Design the support for a linear stepper that shifts a dispenser's pump sideways by a lead screw, for 1,000 instruments a year. The motor is 42.3 mm square, with a 22 mm pilot and four M3 threads in a 31 mm square on its front face, and its axis lies level, 44.5 mm above an aluminium bed; the bed has two M3 threads 26 mm apart, centred under the axis and 14 mm behind the plane of that face. If the slide runs against its stop the motor pushes or pulls with up to 120 N along the screw, whose nut can settle 0.25 mm sideways before it is tightened, and a moving tower comes within 10 mm of the motor's face on the screw's side.

The nut settles onto the screw's line before it is tightened, so the motor need not stand more exactly than bent sheet allows. An angle of 3 mm DC01 steel, laser cut, bent once and zinc plated, is enough.

The foot points back under the motor, where the bed's threads are. The upright is 44 mm wide and 66.5 mm high, and so backs the whole motor face. Its 22.3 mm hole takes the pilot, and four 3.4 mm holes take the screws. With 3 mm screw heads it reaches 6 mm toward the tower, which comes to 10 mm.

The foot is weakest across its two screw holes. There 120 N x 43 mm = 5,160 N mm acts on (44 - 6.8) x 3² / 6 = 56 mm³, which gives 92 MPa; DC01 yields at about 140 MPa or more. The foot runs 8 mm beyond the screws. When the motor is pushed back it tips over that edge, and the two screws share 120 x 44.5 / 8 = 670 N.

The model, in OpenSCAD:

```openscad
// Motor bracket.

$fn = 96;

FLOOR = 5;
SHEET = 1.5;
BED_POST = 45;
BED_T = 6;
BED_Z = FLOOR + SHEET + BED_POST + BED_T;
NEMA_PITCH = 31;
PILOT = 22;
CROSS_NUT_Z = 102;
BRACKET_T = 3;
BRACKET_SCREWS = [[14, -13], [14, 13]];
CLEAR_M3 = 3.4;

// foot, half width, height
reach = 22;
half = 22;
top = CROSS_NUT_Z - BED_Z + 22;

eps = 0.01;

// The section of the bent sheet, with inner bend radius r.
module strip(t, r) {
    intersection() {
        translate([-t, 0]) square([reach + t, top]);
        difference() {
            offset(r = r + t) translate([r, t + r]) square([reach + 5, top + 5]);
            offset(r = r) translate([r, t + r]) square([reach + 5, top + 5]);
        }
    }
}

// The holes of the motor bracket's foot (x, y).
module foot() {
    for (p = BRACKET_SCREWS)
        translate(p) circle(d = CLEAR_M3);
}

// The holes of the motor bracket's upright (y, z).
module upright() {
    translate([0, CROSS_NUT_Z - BED_Z]) {
        circle(r = PILOT / 2 + 0.15);
        for (i = [-1, 1], j = [-1, 1])
            translate([i, j] * NEMA_PITCH / 2) circle(d = CLEAR_M3);
    }
}

difference() {
    rotate([90, 0, 0])
        linear_extrude(height = 2 * half, center = true)
            strip(BRACKET_T, BRACKET_T);
    translate([0, 0, -eps])
        linear_extrude(height = BRACKET_T + 2 * eps)
            foot();
    translate([-BRACKET_T - eps, 0, 0])
        rotate([90, 0, 90])
            linear_extrude(height = BRACKET_T + 2 * eps)
                upright();
}
```
